Design the panel that carries a driverless truck's electronics, so that they can be wired on a bench and put into the cabinet as one unit.

- Units, width × height in mm: traction drive 160 × 116, pump drive 130 × 116, steering drive 90 × 110, converter 90 × 100, computer 170 × 90, network switch 70 × 84, safety controller 116 × 90. Each has an ear of 12 mm on both sides and two M5 screws. A circuit board of 120 × 80 has six M3 screws. Together about 6 kg.
- The drives give off heat through their bases.
- y is from the cabinet's middle, z from the floor. Four M6 bosses at y ±322, z 1,056 and 1,322 stand 16 mm out of the bulkhead.
- A cable gland, 22 mm across, stands out 25 mm at (90, 1,222), and an 8 mm switch 40 mm at (−70, 1,185).
- Free space: y ±342, z 1,025 to 1,349.
- 300 a year.

The units fit in two rows: the four power units below, and computer, switch, board and safety controller above. The lower row needs 566 mm with its ears, so a plate of 676 × 297 mm holds both rows and still drops into the free space.

I choose 8 mm aluminium, 5052-H32. It spreads the drives' heat, and it is thick enough to tap, so every unit is screwed on from the front without nuts. That matters because the back lies only 16 mm off the bulkhead. The plate weighs about 4.3 kg; in steel it would be nearly three times that.

Two things on the bulkhead stand out further than the bosses. The gland gets a 36 mm hole with room round it, and the switch a 22 mm hole that takes a rubber grommet. One flat blank is laser-cut, and the small holes for the M3 and M5 threads are then drilled and tapped. Four plain holes take the M6 screws, so the wired panel lifts out whole.

The model, in CadQuery:

```python
"""Backplate."""

import cadquery as cq

STROKE = 800  # of the truck's lift rams; it sets the height of the switch at z 1,185
PLATE = 8  # most frame plates
TIE_Z = (335, 395)
DRAG_R = 90
BULKHEAD_X = 127
BULKHEAD_FACE = BULKHEAD_X + PLATE
BOSS_L, BACKPLATE_T, BACKPLATE_Y, BACKPLATE_Z = 16, 8, 338, (1040, 1337)
BACKPLATE_X = BULKHEAD_FACE + BOSS_L
BACKPLATE_SCREWS = [(y, z) for y in (-322, 322) for z in (1056, 1322)]
DEVICES = {  # y, z, width, height, depth, on the backplate
    "Traction drive": (-215, 1108, 160, 116, 62), "Steering drive": (-55, 1108, 90, 110, 40), "Converter": (75, 1108, 90, 100, 36),
    "Pump drive": (225, 1108, 130, 116, 56), "Computer": (-210, 1288, 170, 90, 66), "Network switch": (-55, 1288, 70, 84, 24),
    "Safety controller": (232, 1288, 116, 90, 78),
}
BOARD = (80, 1288)
BOARD_HOLES = [(x, y) for x in (-55, 0, 55) for y in (-35, 35)]
LIMITS = [(-110, TIE_Z[0] + 30), (-70, TIE_Z[1] + STROKE - 10)]
GLAND = (DRAG_R, 1222)  # y, z of the cable gland
CLEAR = {3: 3.4, 4: 4.5, 5: 5.5, 6: 6.6, 8: 9, 10: 11, 12: 13.5, 16: 17.5}
SIDES = (-1, 1)  # right, left


def device_screws(y, z, w, h, *_):
    """Two screws on a diagonal, through the ears of a case."""
    return [(y + s * (w / 2 + 6), z + s * (h / 2 - 12)) for s in SIDES]


backplate = (
    cq.Workplane("YZ", origin=(BACKPLATE_X, 0, 0))
    .moveTo(0, sum(BACKPLATE_Z) / 2)
    .rect(2 * BACKPLATE_Y, BACKPLATE_Z[1] - BACKPLATE_Z[0])
    .extrude(BACKPLATE_T)
    .edges("|X")
    .fillet(6)
    .pushPoints(BACKPLATE_SCREWS)
    .circle(CLEAR[6] / 2)
    .cutBlind(BACKPLATE_T)
    .pushPoints([at for size in DEVICES.values() for at in device_screws(*size)])
    .circle(5 / 2)
    .cutBlind(BACKPLATE_T)
    .pushPoints([(BOARD[0] + y, BOARD[1] + z) for y, z in BOARD_HOLES])
    .circle(3 / 2)
    .cutBlind(BACKPLATE_T)
    .pushPoints([GLAND])
    .circle(36 / 2)
    .cutBlind(BACKPLATE_T)
    .pushPoints([LIMITS[1]])
    .circle(22 / 2)
    .cutBlind(BACKPLATE_T)
)

result = backplate
```
